- Carries a full 10 L carboy in one hand and swings aside to free the lid.
- Datum: the hinge line, which runs fore and aft through two plastic bars centred 83 mm each side of the neck axis.
- Each bar is 5.5 mm thick and reaches from 5.5 mm below the line to 4.5 mm above it. The slot beneath is 20 mm long and 4 mm high at its middle.
- Lid: 110 mm across, top 33.5 mm above the line.
- Hand room: 45 mm above the lid, 90 mm straight.
- Load: 330 N upward at the grip, three times the full weight, with no lasting bend.
- Wet rooms, steam at 121 °C, ethanol and rinsed-off bleach.
- 20,000 a year, at low cost; easy on bare fingers.

The load picks the temper. Strip of 18 by 1.25 mm fits the 20 mm slot, and each eye, at 6.3 mm mean radius, sees 165 × 6.3 / 4.7 = 220 MPa. I estimate 460 to 600 MPa in the bends beside the grip, to be tested. Half-hard 301 stainless yields at about 760 MPa; annealed strip would stay bent.

The strap is sheared from coil and pressed. Its grip is straight for 100 mm, and its underside clears the lid by 51 mm. A dish 3.3 mm deep stiffens the grip and turns a rounded face to the fingers, so no sleeve is needed. The dish's rim is bent at 5 mm, four thicknesses, because hard strip cracks in tighter bends.

The grip lies flat across the hand, but the eyes need their width along the hinge, so each leg twists a quarter turn on its way down. The tips are rolled shut round the bars on the finished vessel.

The part in build123d (millimetres):

```python
"""Strap, drawn in place on the vessel: the origin is on the neck axis at the vessel's foot, Z is up, and the hinge line runs along Y at height EYE_Z.

end: None draws the finished eyes; the blank takes the middle line of its ends before they are curled."""

from math import cos, pi, radians, sin
from build123d import *

STRAP_W, STRAP_T, STRAP_TOP, LEG_Y = 18, 1.25, 455, 83
STRAP_EDGE, TWIST_EDGE = 0.5, 0.61  # edge radii; the twist is polished fully round
CORNER_R, CORNER_TURN, TWIST_FROM = 27, 74, 0.25
DISH_L, DISH_R, DISH_H, DISH_RIM = 100, 6, 3.3, 4 * STRAP_T  # the rim is bent at the least radius that the strip bears
EYE_Z, EYE_R, EYE_FLARE, EYE_NECK_R, EYE_TIP_R, EYE_TIP_TURN = 366.5, 6.3, 20, 8, 18, 50
EYE_FLANK = (EYE_R * cos(radians(EYE_FLARE)) - EYE_NECK_R * (1 - cos(radians(EYE_FLARE)))) / sin(radians(EYE_FLARE))
LEG_Z = EYE_Z + (EYE_R + EYE_NECK_R) * sin(radians(EYE_FLARE)) + EYE_FLANK * cos(radians(EYE_FLARE))


def leg_planes(count=16):
    """Sections down the rear leg, which twists by a quarter turn: x lies across the strip, z along it."""
    turn = radians(CORNER_TURN)
    sweep_r = (STRAP_TOP - CORNER_R * (1 - cos(turn)) - LEG_Z) / cos(turn)
    with BuildLine() as line:
        corner = JernArc((LEG_Y - CORNER_R * sin(turn) - sweep_r * (1 - sin(turn)), STRAP_TOP), (1, 0), CORNER_R, -CORNER_TURN)
        JernArc(corner @ 1, corner % 1, sweep_r, CORNER_TURN - 90)
    path, planes = Plane.YZ * line.wire(), []
    for t in (k / count for k in range(count + 1)):
        twist = 45 * (1 - cos(pi * max(t - TWIST_FROM, 0) / (1 - TWIST_FROM)))
        planes.append(Plane(path @ t, Vector(-1, 0, 0).rotate(Axis((0, 0, 0), path % t), twist), path % t))
    return planes


def dish(depth):
    """The round-ended trough that is pressed into the grip, and the land round it, at that depth under the strip's top face."""
    top = STRAP_TOP + STRAP_T / 2
    z = top + DISH_R - DISH_H
    with BuildPart() as part:
        with BuildSketch(Plane.XY.offset(z)):
            SlotCenterToCenter(DISH_L - STRAP_W, 2 * (DISH_R + depth), rotation=90)
            split(bisect_by=Plane.YZ)
        revolve(axis=Axis((0, 0, z), (0, 1, 0)))
        split(bisect_by=Plane.XY.offset(top - depth), keep=Keep.BOTTOM)
        with Locations((0, 0, top - depth)):
            Box(STRAP_W - 2 * STRAP_EDGE, DISH_L, STRAP_T, align=(Align.CENTER, Align.CENTER, Align.MIN))
        fillet(part.faces().filter_by(Plane.XY).sort_by(Axis.Z)[0].inner_wires()[0].edges(), DISH_RIM + STRAP_T - depth)
    return part.part


def eye_path():
    """The middle line of an eye, in x and z."""
    with BuildLine() as line:
        neck = JernArc((0, LEG_Z), (0, -1), EYE_NECK_R, EYE_FLARE)
        flank = PolarLine(neck @ 1, EYE_FLANK, direction=neck % 1)
        curl = JernArc(flank @ 1, flank % 1, EYE_R, -180 - EYE_FLARE)
        JernArc(curl @ 1, curl % 1, EYE_TIP_R, -EYE_TIP_TURN)
    return line.wire()


end = None

planes, sections = leg_planes(), []
for k, plane in enumerate(planes):
    with BuildSketch() as strip:
        RectangleRounded(STRAP_W, STRAP_T, STRAP_EDGE + (TWIST_EDGE - STRAP_EDGE) * min(1, 2 * sin(pi * k / (len(planes) - 1))))
    sections.append(plane * strip.face())
with BuildPart() as leg:
    loft(sections)
    sweep(sections[-1], Plane.XZ.offset(-LEG_Y) * (end or eye_path()))
with BuildPart() as part:
    add(dish(STRAP_T))
    extrude(sections[0], 2 * planes[0].origin.Y, dir=(0, -1, 0))
    add(dish(0), mode=Mode.SUBTRACT)
    add([leg.part, leg.part.mirror(Plane.XZ)])

result = part.part
```
